- Holds a 20 × 27 × 4 mm ring bearing against a robot's sheet frame, round the output of a servo behind it.
- Datum: the frame's outer face and the output's axis.
- The bearing lies from 1 to 5 mm. Its outer ring is 25 mm across inside; the inner ring, up to 22.4 mm, turns.
- The frame has four M2 threads at ±15.5 and ±8.5 mm from the axis. They may be off by 0.1 mm or so, yet the bearing must run true to a hub on the output.
- Two flush screws lie under the bearing. Two pan heads, 4 mm across, stand 27.5 mm from the axis along the long direction.
- Across the short direction the frame's flat ends 11.5 mm from the axis, on both sides at the shoulders and on the outer side at the hips.
- The moving limb passes 6 mm above the frame.
- Loads: 21 N toward the frame, and 0.84 N m of tilt shared with the servo.
- 400 a year, indoors.

The bearing needs a round, square seat, which folded sheet cannot give. At 400 a year I mill the housing from 6061-T6. The underside is faced first. With the blank clamped down on it, seat, bore and the flange's outline are cut in one set-up, so they are true to each other and square to the frame.

The seat is 27.03 mm across and 4 mm deep, for a bonded slip fit. Below it, a 1 mm floor with a 25 mm opening supports the outer ring only; the 21 N passes through it into the frame. Where the frame's flat ends, 11.5 mm to the side, the wall round the seat bridges the gap. The wall round the seat is 1.7 mm thick, which makes the body 30.4 mm across. It is 5 mm high, 1 mm clear of the limb.

A 2 mm flange with four ears takes the screws. Their 2.4 mm holes leave 0.2 mm all round. The housing finds its place on the hub first, and only then are the screws tightened, so the frame's threads need not be exact.

The model, in FreeCAD:

```python
"""Bearing housing. It centres itself on the hub before its screws are tightened; its floor touches the outer ring only."""

import FreeCAD as App
import Part
from FreeCAD import Vector

M2_CLEAR = 2.4
LEAD_IN = 0.3  # chamfer on the seat's mouth and the body's top edge
BOND = 0.03  # a bearing slides into its place, and a retaining compound holds it
RING_D = 27
RING_W = 4
RING_LANDS = (22.4, 25)
HOUSING_FLOOR = 1
HOUSING_FLANGE = 2
HOUSING_D = 30.4
HOUSING_EAR = 3
HOUSING_H, HOUSING_SCREWS = HOUSING_FLOOR + RING_W, [(x, y) for x in (15.5, -15.5) for y in (8.5, -8.5)]


def outline(height, *corners):
    """A prism on a polygon through (x, y, corner radius)."""
    points = [Vector(x, y, 0) for x, y, radius in corners]
    prism = Part.Face(Part.makePolygon(points + points[:1])).extrude(Vector(0, 0, height))
    for radius in sorted({c[2] for c in corners}):
        middles = [Vector(x, y, height / 2) for x, y, r in corners if r == radius]
        edges = [e for e in prism.Edges if any(e.CenterOfMass.distanceToPoint(m) < 1e-4 for m in middles)]
        prism = prism.makeFillet(radius, edges)
    return prism


def holes(d, spots, height):
    return [Part.makeCylinder(d / 2, height, Vector(x, y, 0)) for x, y in spots]


x, y = (v + HOUSING_EAR for v in HOUSING_SCREWS[0])
apex = HOUSING_D / 2 + 1
flange = outline(
    HOUSING_FLANGE,
    (x, -y + 0.5, HOUSING_EAR),
    (x, y - 0.5, HOUSING_EAR),
    (0, apex, 10),
    (-x, y - 0.5, HOUSING_EAR),
    (-x, -y + 0.5, HOUSING_EAR),
    (0, -apex, 10),
)
housing = flange.fuse(Part.makeCylinder(HOUSING_D / 2, HOUSING_H)).removeSplitter()
housing = housing.cut(holes(M2_CLEAR, HOUSING_SCREWS, HOUSING_FLANGE))
housing = housing.cut(Part.makeCylinder(RING_LANDS[1] / 2, HOUSING_H))
housing = housing.cut(Part.makeCylinder((RING_D + BOND) / 2, RING_W, Vector(0, 0, HOUSING_FLOOR)))
housing = housing.makeChamfer(LEAD_IN, [e for e in housing.Edges if e.CenterOfMass.z > HOUSING_H - 1e-4])

result = housing
Part.show(result)
```
